This housing carries a 750 W pump motor, centres its stator and sheds its heat. Heights are from its foot.

- **Pump head, at 0:** register 111.94 mm across, 3 mm high; four M5 threads on 130 mm.
- **Stator core, 47 to 132 mm:** 110.18 mm across, pushed in from below, with a 4.3 mm keyway. The rotor gap is only 0.3 mm. The core mustn't turn under 2.05 N·m or drop, even if the housing overheats.
- **End shield, at 172 mm:** spigot 87.96 mm across, 3 mm deep; four M4 screws on 99 mm.
- **Terminal box:** centre at 55 mm, back face 63.2 mm from the axis; M4 screws at 56 × 52 mm, an M4 earth screw 29 mm right of centre and 13 mm below it, seen from outside, and a 28 × 14 mm lead hole 26 mm below centre. Its 1.5 mm gasket wants 1.2 mm.
- **Fan cowl, from 166 mm up:** 139.4 mm inside; air blows down from it.

Coolant splashes it; IP54. 6,000 a year.

Fins, box pad and bosses come out of one die, so I die cast the frame in A380, which also conducts heat well. The seats are then bored, because the 0.3 mm rotor gap needs them true.

The core's seat is 110 mm, 0.18 mm tight, and ends in a shoulder that stops the core at 132 mm. The 4 mm wall is stretched to at most 0.18 / 110 × 71 GPa = 116 MPa. Aluminium outgrows steel by 0.12 mm per 100 K here, so 0.06 mm of grip remains. For worse heat there are holes for two 4 mm pins: one enters the keyway, the other stands just under the core.

Thirty fins reach almost to the cowl's radius, so its air runs between them. They stand in four parallel groups, and four slides can draw them.

The foot is 140 mm across with a 112 mm socket for the register. On the box pad, bosses stand 1.2 mm proud and set the gasket's squeeze.

The model, in FreeCAD:

```python
"""Motor frame."""

import math

import FreeCAD as App
import Part
from FreeCAD import Vector

MOUNT_Z = 225
BOX_Z = 305
CORE_Z = 297
CORE_L = 85
SHIELD_Z = 422
RIM_R = 70
MOTOR_SEAT = 25
SOCKET_R = 56
REGISTER_H = 3
SOCKET_LEAD = 0.7
FRAME_Z = MOUNT_Z + MOTOR_SEAT
FRAME_H = SHIELD_Z - FRAME_Z
FRAME_R, FIN_R, FIN_TIP, FIN_PITCH, BOX_FIN_PITCH, FOOT_T, FOOT_PCD = 59, 69, 1.6, 11, 9.5, 7, 130
SHIELD_SPIGOT_R = 44
SHIELD_PCD = 99
STATOR_R = 55
PIN_D, PIN_L, PIN_CLEAR, KEY_ANGLE = 4, 6, 0.6, 190
ORIGIN, X, Y, Z = Vector(0, 0, 0), Vector(1, 0, 0), Vector(0, 1, 0), Vector(0, 0, 1)
PINS = [App.Placement(ORIGIN, App.Rotation(Z, angle)) * App.Placement(Vector(FRAME_R, 0, z), App.Rotation(Y, -90))
        for angle, z in ((KEY_ANGLE, CORE_Z + PIN_D), (-KEY_ANGLE, CORE_Z - PIN_CLEAR - PIN_D / 2))]
PAD_X = 62
PAD = (78, 86)
GASKET_GAP = 1.2
BOX_SCREWS = (56, 52)
LEAD_HOLE, LEAD_Y, EARTH_AT = (28, 14), -26, (29, -13)
BOX_AT = App.Placement(Vector(-PAD_X - GASKET_GAP, 0, BOX_Z), App.Rotation(-Y, Z, -X, "ZXY"))


def polar(r, angle):
    return r * math.cos(math.radians(angle)), r * math.sin(math.radians(angle))


def circle_of(pcd, count, start=45):
    return [polar(pcd / 2, start + k * 360 / count) for k in range(count)]


FOOT_HOLES = circle_of(FOOT_PCD, 4)
SHIELD_HOLES = circle_of(SHIELD_PCD, 4)


def corners(w, h):
    return [(x * w / 2, y * h / 2) for x in (1, -1) for y in (1, -1)]


PAD_HOLES = [*corners(*BOX_SCREWS), EARTH_AT]


def outline(points):
    """A face through corners (u, v) or (u, v, radius)."""
    turns = []
    for k, p in enumerate(points):
        corner = Vector(p[0], p[1], 0)
        if len(p) == 2:
            turns.append((corner,))
            continue
        radius = p[2]
        u, v = points[k - 1][:2]
        before = (Vector(u, v, 0) - corner).normalize()
        u, v = points[(k + 1) % len(points)][:2]
        after = (Vector(u, v, 0) - corner).normalize()
        half = before.getAngle(after) / 2
        inward = (before + after).normalize()
        reach = radius / math.tan(half)
        turns.append((corner + before * reach, corner + inward * (radius / math.sin(half) - radius), corner + after * reach))
    edges = []
    for turn, following in zip(turns, turns[1:] + turns[:1]):
        if len(turn) == 3:
            edges.append(Part.Arc(*turn).toShape())
        edges.append(Part.LineSegment(turn[-1], following[0]).toShape())
    return Part.Face(Part.Wire(edges))


def turned(points):
    """A solid of revolution about Z through corners (r, z) or (r, z, radius)."""
    face = outline(points)
    face.rotate(ORIGIN, X, 90)
    return face.revolve(ORIGIN, Z, 360)


def rounded(w, h, radius, grow=0):
    x, y, r = w / 2 + grow, h / 2 + grow, radius + grow
    return outline([(-x, -y, r), (x, -y, r), (x, y, r), (-x, y, r)]).OuterWire


def slot(w, h, grow=0):
    c, r = (w - h) / 2, h / 2 + grow
    return Part.Wire([
        Part.LineSegment(Vector(-c, -r, 0), Vector(c, -r, 0)).toShape(),
        Part.Arc(Vector(c, -r, 0), Vector(c + r, 0, 0), Vector(c, r, 0)).toShape(),
        Part.LineSegment(Vector(c, r, 0), Vector(-c, r, 0)).toShape(),
        Part.Arc(Vector(-c, r, 0), Vector(-c - r, 0, 0), Vector(-c, -r, 0)).toShape(),
    ])


def tapered(profile, sizes, depth, taper):
    """A drafted block from z = 0 down to -depth; a positive taper narrows it on the way."""
    near = profile(*sizes)
    far = profile(*sizes, grow=-depth * math.tan(math.radians(taper)))
    far.translate(Vector(0, 0, -depth))
    return Part.makeLoft([near, far], True, True)


def bore(shape, d, z0, z1, at=((0, 0),), place=App.Placement()):
    for x, y in at:
        rod = Part.makeCylinder(d / 2, z1 - z0, Vector(x, y, z0))
        shape = shape.cut(rod.transformed(place.toMatrix()))
    return shape


def lead_in(shape, d, z, way, depth):
    """Chamfers the mouth at z of a bore that runs up (1) or down (-1) from it."""
    return shape.cut(turned([(0, z), (d / 2 + depth * math.tan(math.radians(30)), z), (d / 2, z + way * depth), (0, z + way * depth)]))


def frame_room():
    seat, roof = CORE_Z - FRAME_Z, FRAME_H - 6
    return turned([(0, 0), (SOCKET_R - 0.3, 0), (STATOR_R + 0.25, seat - 5), (STATOR_R - 0.3, seat - 3), (STATOR_R - 1.5, roof, 1.5),
                   (SHIELD_SPIGOT_R - 0.3, roof), (SHIELD_SPIGOT_R - 0.6, FRAME_H), (0, FRAME_H)])


def fins(pitch, aside, angles, start):
    """The frame's barrel with a group of parallel fins at each angle."""
    half = FIN_TIP / 2
    height = FRAME_H - 1 - start
    barrel = Part.makeCylinder(FRAME_R, height, Vector(0, 0, start))
    barrel.rotate(ORIGIN, Z, angles[0])  # the seam lies inside a fin
    blades = []
    for y in (k * pitch for k in range(-aside, aside + 1)):
        tip = (FIN_R**2 - y**2) ** 0.5 - 0.3
        fin = outline([(tip - 16, y - half - 0.5), (tip, y - half, 0.6), (tip, y + half, 0.6), (tip - 16, y + half + 0.5)])
        fin.translate(Vector(0, 0, start))
        blade = fin.extrude(Vector(0, 0, height))
        blades += [blade.rotated(ORIGIN, Z, angle) for angle in angles]
    section = barrel.fuse(blades).removeSplitter()
    roots = [e for e in section.Edges
             if e.BoundBox.ZLength > height / 2 and all(abs(math.hypot(v.X, v.Y) - FRAME_R) < 1e-4 for v in e.Vertexes)]
    return section.makeFillet(0.8, roots)


def frame_casting():
    """The fins stand in four parallel groups, one for each slide of the die."""
    pad_z = BOX_Z - FRAME_Z
    pad = App.Placement(Vector(-PAD_X, 0, pad_z), BOX_AT.Rotation)
    frame = turned([(0, 0), (RIM_R, 0), (RIM_R, FOOT_T), (FRAME_R, FOOT_T, 0.6), (FRAME_R, FRAME_H), (0, FRAME_H)])
    frame = frame.fuse(fins(FIN_PITCH, 3, (-90, 0, 90), FOOT_T - 1))
    frame = frame.fuse(fins(BOX_FIN_PITCH, 4, (180,), pad_z + PAD[1] / 2 - 0.5))
    # rim of the box pad
    rim = tapered(rounded, (*PAD, 3), 22, -3).cut(tapered(rounded, (PAD[0] - 7, PAD[1] - 11, 3), 22, 2))
    frame = frame.fuse(rim.transformed(pad.toMatrix()))
    # the box lands on these bosses, which set the gasket's squeeze
    for x, y in PAD_HOLES:
        boss = Part.makeCone(4.7, 4, 17, Vector(x, y, GASKET_GAP - 17))
        frame = frame.fuse(boss.transformed(pad.toMatrix()))
    frame = frame.removeSplitter().cut(frame_room())
    # way for the leads
    way = tapered(slot, LEAD_HOLE, 12, 3)
    way.translate(Vector(0, LEAD_Y, 0))
    return frame.cut(way.transformed(pad.toMatrix()))


frame = frame_casting()
frame = bore(frame, 2 * SOCKET_R, 0, REGISTER_H + 1)
frame = lead_in(frame, 2 * SOCKET_R, 0, 1, SOCKET_LEAD)
frame = bore(frame, 2 * STATOR_R, 0, CORE_Z + CORE_L - FRAME_Z)
frame = bore(frame, 2 * SHIELD_SPIGOT_R, 0, FRAME_H)
frame = bore(frame, 5.5, 0, FOOT_T, FOOT_HOLES)
frame = bore(frame, 4, FRAME_H - 8, FRAME_H, SHIELD_HOLES)
to_frame = App.Placement(Vector(0, 0, -FRAME_Z), App.Rotation())
frame = bore(frame, 4, -10, 0, PAD_HOLES, to_frame * BOX_AT)
frame = bore(frame, 3.3, -12, 0, PAD_HOLES, to_frame * BOX_AT)
for pin in PINS:
    frame = bore(frame, PIN_D, -1, PIN_L, place=to_frame * pin)

result = frame.removeSplitter()
Part.show(result)
```
